The right hind thigh of a life-size model locust houses the knee's drive; from the hip axis, x runs to the knee, y outward and z up. A hollow 1.18 mm axle along y comes out of the body's flat face at y -1.6 and ends at y 0.1, with a flat 0.45 mm above its axis over the last 0.8 mm; it turns the thigh with up to 2.1 N mm and brings three 0.07 mm wires. Inside go a motor of 2.0 × 10.5 mm on y 0, z -0.12 with its face at x 12.1, a capstan beyond it, and two 0.405 × 1.8 mm guide pins at x 13.8, z 0.50 and -0.74, over which the capstan's 0.08 mm tendon runs to the shin; a cover closes the inner side at y -0.2 with a 0.6 mm peg at x 4, z -1.8, the shin's 1.5 mm hub turns on a 0.6 mm pin at x 21.8 and is stopped by the thigh at bends of 20° and 175° from straight, and 40 are needed a year.

The swollen thigh of a locust has just the room for the motor, so I print it hollow in resin. With its cover it is 24.8 mm long and, at its deepest, 3.2 mm wide and 4.6 mm high. About 0.5 mm of wall remains beside the motor's half-round bed.

The axle's seat is 1.65 mm deep, and its last 0.7 mm has a flat, so the torque does not depend on glue alone. A small channel leads the wires from the axle to the motor.

The side toward the cover is open, so everything is laid in sideways. A slotted rib steadies the capstan, and bosses hold the guide pins close to the tendon.

At the knee this piece forms the outer cheek, about 0.57 mm thick, beside a 1.7 mm slot. The outer face carries the herringbone, cut under 0.1 mm deep to spare the wall, and prints facing up.

The model, in CadQuery:

```python
"""Right hind femur."""

import math
import cadquery as cq

LEFT, RIGHT = -1, 1
SIDES = (LEFT, RIGHT)
WALL = 0.52
GLUE_GAP, SEAT_GAP = 0.1, 0.03  # room for glue on a peg's diameter and at its end, and the gap on each side of a motor or pin in its seat
DRILL_PLAY, SNUG = 0.05, 0.005  # a drilled hole is so much over a shank that runs, and under one that turns without play
DRILL_STOCK = 0.02  # printed holes leave this for the drill
END_PLAY, LEAD_IN = 0.05, 0.08
THROUGH = 30
MOTOR_D = 2.0
MOTOR_LENGTH = 10.5
MOTOR_STAND_OFF = 0.1
HIND_REACH = 2.9
HIND_COXA_FACE = 1.3
AXLE_END = 3.0
AXLE_FLAT = 0.45
AXLE_FLAT_LENGTH = 0.8
LEAD_WAY_D = 0.5
AXLE_BORE = 1.25
TROCHANTER_D = 2.2
PIN_BORE = 0.4
FORK_CLEAR = 0.07
PIN_D = PIN_BORE + SNUG
HIND_FEMUR = 21.8
THIGH = [(-1.2, 0.4, -0.7, 0.3, 2, -0.2), (-0.6, 1.0, -1.5, 1.0, 2.4, -0.2), (1, 1.5, -2.2, 1.5, 2.6, -0.3), (4, 1.6, -2.7, 1.9, 2.6, -0.3), (9, 1.6, -2.3, 1.8, 2.6, -0.2), (12, 1.56, -1.95, 1.6, 2.6, -0.1),
         (14, 1.35, -1.7, 1.4, 2.7, 0), (18, 1.0, -1.0, 1.2, 2.4, 0.1), (20, 1.36, -1.2, 1.45, 3, 0.1), (21.8, 1.42, -1.7, 1.75, 3.4, 0.1), (23.1, 1.38, -1.2, 1.35, 3.2, 0.1), (23.6, 1.22, -0.4, 0.6, 3, 0.1)]
THIGH_ROOM = [(1.0, 0.8, -1.5, 0.9, 3.4, -0.2), (4, 0.96, -2.1, 1.3, 2.8, -0.2), (9, 0.96, -1.7, 1.2, 2.8, -0.2), (13.6, 0.8, -1.16, 0.92, 3.4, -0.1), (15.2, 0.68, -0.92, 0.82, 3.6, 0),
              (18, 0.45, -0.5, 0.7, 3.4, 0.1), (21.2, 0.72, -1.0, 1.1, 4, 0.05)]
COVER_X, COVER_Y = 1.3, 0.2  # the inner face is a cover from the hip to the knee's tip, so the drive is laid in from the side
COVER_PEG_AT, COVER_PEG_D, COVER_PEG_LENGTH, COVER_PEG_BOSS = (4, -1.8), 0.6, 0.9, 1.3
KEELS = [[(0.4, 0.7), (4, 1.2), (9, 1.15), (14, 0.95), (18.5, 0.7)], [(0.4, -1.3), (4, -1.8), (9, -1.5), (14, -0.9), (18.5, -0.45)]]
CHEVRONS, CHEVRON_START, CHEVRON_PITCH, CHEVRON_SWEEP, CHEVRON_R, KEEL_R, CRESCENT_R = 11, 1.8, 1.2, 0.8, 0.1, 0.17, 0.25
CRESCENT = [(20.2, -0.1), (20.8, 0.8), (21.9, 1.15), (22.9, 0.7)]
HIND_SLOT = 1.7
HIND_HEAD_R = 1.25
HIND_PIN_D = 0.6
HIND_PIN_LENGTH = 3
BRIDGE_X, LIP_X, LIP_Z = -0.6, -1.3, -1.25  # from the knee's pin: the ends of the fork's roof and floor, which are the knee's two stops
KNEE_MOTOR_AT = (12.1, 0, -0.12)
CAPSTAN_D = 0.5
CAPSTAN_HUB = 1.1
CAPSTAN_DRUM = 0.8
CAPSTAN_NOSE = 0.5
CAPSTAN_RIB = 1.3
GUIDE_X = 1.7
GUIDE_Z = 0.62
GUIDE_LENGTH = 1.8
GUIDE_BOSS_D, GUIDE_BOSS_Y = 1.0, 0.4  # a boss in the femur and one in its cover carry each guide pin close to the tendon


def even(rows, count):
    """Rows at even steps, on curves that pass through the given ones and never overshoot them."""
    flat = [(*r[:4], r[4], r[4], r[5]) for r in rows]
    steps = [math.hypot(b[0] - a[0], max(abs(v - u) for u, v in zip(a[1:4], b[1:4]))) for a, b in zip(flat, flat[1:])]
    rates = [[(v - u) / h for u, v in zip(a, b)] for a, b, h in zip(flat, flat[1:], steps)]
    slopes = [rates[0], *([2 * p * q / (p + q) if p * q > 0 else 0 for p, q in zip(a, b)] for a, b in zip(rates, rates[1:])), rates[-1]]
    out = []
    for i in range(count):
        s, k = i * sum(steps) / (count - 1), 0
        while k < len(steps) - 1 and s > steps[k]:
            s, k = s - steps[k], k + 1
        t, h = s / steps[k], steps[k]
        r = [(1 + 2 * t) * (1 - t) ** 2 * a + t * (1 - t) ** 2 * h * p + t * t * (3 - 2 * t) * b + t * t * (t - 1) * h * q for a, b, p, q in zip(flat[k], flat[k + 1], slopes[k], slopes[k + 1])]
        out.append((*r[:4], (r[4], r[5]), r[6]))
    return out


def row_at(rows, x):
    fine = even(rows, 120)
    k = min(max(sum(r[0] <= x for r in fine), 1), len(fine) - 1)
    a, b = fine[k - 1], fine[k]
    t = (x - a[0]) / (b[0] - a[0])
    return tuple(u if isinstance(u, tuple) else u + t * (v - u) for u, v in zip(a, b))


def arch(x, half, high, power, mid):
    """Thirteen evenly spaced points over one half of a section, and their spacing."""
    turns = [k * math.pi / 200 for k in range(201)]
    rise = [abs(math.sin(t)) ** (2 / power) if 0 < k < 200 else 0 for k, t in enumerate(turns)]
    fine = [(x, half * math.copysign(abs(math.cos(t)) ** (2 / power), math.cos(t)), mid + high * r) for t, r in zip(turns, rise)]
    run = [0]
    for a, b in zip(fine, fine[1:]):
        run.append(run[-1] + math.dist(a, b))
    step = run[-1] / 12
    between = []
    for s in (k * step for k in range(1, 12)):
        i = sum(length <= s for length in run) - 1
        t = (s - run[i]) / (run[i + 1] - run[i])
        between.append(tuple(a + (b - a) * t for a, b in zip(fine[i], fine[i + 1])))
    return [cq.Vector(*p) for p in (fine[0], *between, fine[-1])], step


def outline(x, half, z0, z1, n, mid):
    edges = []
    for high, power in zip((z1 - mid, z0 - mid), n):
        points, step = arch(x, half, high, power, mid)
        ways = [cq.Vector(0, 0, way * math.copysign(step, high)) for way in (1, -1)]
        edges.append(cq.Edge.makeSpline(points, tangents=ways, parameters=list(range(13)), scale=False))
    return cq.Wire.assembleEdges(edges)


def skin(rows, count):
    """A smooth solid through the rows."""
    return cq.Solid.makeLoft([outline(*r) for r in even(rows, count)])


def on_flank(rows, x, z, side, proud):
    """The point of a skin's flank at x and z."""
    _, half, z0, z1, n, mid = row_at(rows, x)
    high, power = (z1 - mid, n[0]) if z > mid else (mid - z0, n[1])
    return cq.Vector(x, side * (half * (1 - (abs(z - mid) / high) ** power) ** (1 / power) + proud), z)


def cord(points, r, count=9):
    """A round bead along a smooth line."""
    path, seam, rings = cq.Edge.makeSpline(points), cq.Vector(0, 1, 0), []
    circle = cq.Wire.makeCircle(r, cq.Vector(0, 0, 0), cq.Vector(0, 0, 1))
    for t in (k / (count - 1) for k in range(count)):
        way = path.tangentAt(t)
        seam = (seam - way * seam.dot(way)).normalized()
        rings.append(circle.moved(cq.Plane(path.positionAt(t), seam, way).location))
    return cq.Solid.makeLoft(rings)


def flank_line(rows, line, side, proud, count=10):
    curve = cq.Edge.makeSpline([cq.Vector(x, z, 0) for x, z in line])
    spots = [curve.positionAt(k / count) for k in range(count + 1)]
    return [on_flank(rows, p.x, p.y, side, proud) for p in spots]


def spike(root, tip, r, tip_r):
    root = cq.Vector(root)
    way = cq.Vector(tip) - root
    return cq.Solid.makeCone(r, tip_r, way.Length, root, way)


def rod(start, end, d):
    start = cq.Vector(start)
    way = cq.Vector(end) - start
    return cq.Solid.makeCylinder(d / 2, way.Length, start, way)


def drilled(start, end, d):
    """A hole as it is printed, before the drill takes it to d."""
    return rod(start, end, d - DRILL_STOCK)


def lead_in(mouth, inward, d):
    """The chamfer at a drilled hole's mouth."""
    r = (d - DRILL_STOCK) / 2
    return spike(mouth, cq.Vector(mouth) + cq.Vector(inward) * (2 * LEAD_IN), r + LEAD_IN, r - LEAD_IN)


def along_x(start, end, d):
    return rod((start, 0, 0), (end, 0, 0), d)


def along_y(start, end, d):
    return rod((0, start, 0), (0, end, 0), d)


GUIDES = [cq.Vector(KNEE_MOTOR_AT) + cq.Vector(GUIDE_X, 0, up * GUIDE_Z) for up in (1, -1)]


def pin_hole(x, z, d):
    return drilled((x, -HIND_PIN_LENGTH, z), (x, HIND_PIN_LENGTH, z), d)


def thigh_room():
    # the motor's bed, the rib that carries the capstan's nose, and the bosses of the cover's peg and the guide pins
    bed = along_x(-MOTOR_LENGTH - SEAT_GAP, SEAT_GAP, MOTOR_D + 2 * SEAT_GAP)
    bed = bed.rotate(cq.Vector(0, 0, 0), cq.Vector(1, 0, 0), 90).translate(cq.Vector(KNEE_MOTOR_AT))
    x, y, z = KNEE_MOTOR_AT
    nose_d = CAPSTAN_D + 2 * SEAT_GAP
    rib = (
        cq.Workplane("YZ", origin=(x + MOTOR_STAND_OFF + CAPSTAN_HUB + CAPSTAN_DRUM, y, z))
        .rect(THROUGH, CAPSTAN_RIB)
        .moveTo(-COVER_Y, 0)
        .slot2D(2 * COVER_Y + nose_d, nose_d)
        .extrude(CAPSTAN_NOSE)
    )
    peg_boss = rod(*((COVER_PEG_AT[0], side * THROUGH, COVER_PEG_AT[1]) for side in SIDES), COVER_PEG_BOSS)
    guide_bosses = [along_y(side * GUIDE_BOSS_Y, side * GUIDE_LENGTH, GUIDE_BOSS_D).translate(guide) for guide in GUIDES for side in SIDES]
    room = cq.Workplane(obj=skin(THIGH_ROOM, count=30)).union(bed).cut(rib).cut(peg_boss)
    return room.cut(room.newObject(guide_bosses))


def hind_thigh():
    """The right femur and its cover in one."""
    thigh = cq.Workplane(obj=skin(THIGH, count=36))
    # herringbone between two keels, and the crescent on each side of the knee
    for k in range(CHEVRONS):
        x = CHEVRON_START + k * CHEVRON_PITCH
        _, _, bottom, top, _, mid = row_at(THIGH, x)
        arms = [[(x, mid + 0.07 * (edge - mid)), (x + CHEVRON_SWEEP, mid + 0.55 * (edge - mid))] for edge in (top, bottom)]
        thigh = thigh.cut(thigh.newObject([cord(flank_line(THIGH, arm, RIGHT, 0.02, 3), CHEVRON_R) for arm in arms]))
    thigh = thigh.union(thigh.newObject([cord(flank_line(THIGH, keel, side, -0.04), KEEL_R) for keel in KEELS for side in SIDES]))
    thigh = thigh.union(thigh.newObject([cord(flank_line(THIGH, CRESCENT, side, -0.08), CRESCENT_R) for side in SIDES]))
    thigh = thigh.cut(thigh_room())
    # the fork: its roof stops the tibia's heel when the knee is open, and its floor the crank when it is folded
    fork = (
        cq.Workplane("XZ", origin=(HIND_FEMUR, 0, 0))
        .circle(HIND_HEAD_R + 2 * FORK_CLEAR)
        .extrude(HIND_SLOT / 2, both=True)
        .polyline([(BRIDGE_X, THROUGH), (BRIDGE_X, 0), (LIP_X, 0), (LIP_X, LIP_Z), (2 * LIP_X, LIP_Z), (2 * LIP_X, -THROUGH), (THROUGH, 0)])
        .close()
        .extrude(HIND_SLOT / 2, both=True)
    )
    thigh = thigh.cut(fork).cut(pin_hole(HIND_FEMUR, 0, HIND_PIN_D + DRILL_PLAY))
    thigh = thigh.cut(thigh.newObject([lead_in((HIND_FEMUR, side * HIND_SLOT / 2, 0), (0, side, 0), HIND_PIN_D + DRILL_PLAY) for side in SIDES]))
    return thigh.cut(thigh.newObject([along_y(-GUIDE_LENGTH / 2 - SEAT_GAP, GUIDE_LENGTH / 2, PIN_D + 2 * SEAT_GAP).translate(guide) for guide in GUIDES]))


def make_right_hind_femur():
    face, floor = HIND_COXA_FACE + END_PLAY - HIND_REACH, AXLE_END - HIND_REACH
    cover_block = cq.Solid.makeBox(THROUGH, THROUGH, THROUGH, cq.Vector(COVER_X, -COVER_Y - THROUGH, -THROUGH / 2))
    x, z = COVER_PEG_AT
    cover_peg = rod((x, -COVER_Y, z), (x, COVER_PEG_LENGTH + GLUE_GAP - COVER_Y, z), COVER_PEG_D + GLUE_GAP)
    femur = hind_thigh()
    femur = femur.cut(femur.newObject([cover_block, cover_peg]))
    femur = femur.union(along_y(face, -WALL, TROCHANTER_D))
    # seat of the axle with its flat, and the lead's way from it to the motor
    below_flat = cq.Solid.makeBox(THROUGH, THROUGH, THROUGH, cq.Vector(-THROUGH / 2, -THROUGH / 2, AXLE_FLAT + SEAT_GAP - THROUGH))
    flat_seat = cq.Workplane(obj=along_y(face, floor, AXLE_BORE)).intersect(below_flat)
    lead_way = cq.Workplane("XY", origin=(-LEAD_WAY_D / 2, floor + LEAD_WAY_D / 4, 0)).box(
        COVER_X + LEAD_WAY_D, LEAD_WAY_D + GLUE_GAP, LEAD_WAY_D, centered=(False, True, True)
    )
    return femur.cut(along_y(face, floor - AXLE_FLAT_LENGTH + GLUE_GAP, AXLE_BORE)).cut(flat_seat).cut(lead_way)


result = make_right_hind_femur()
```
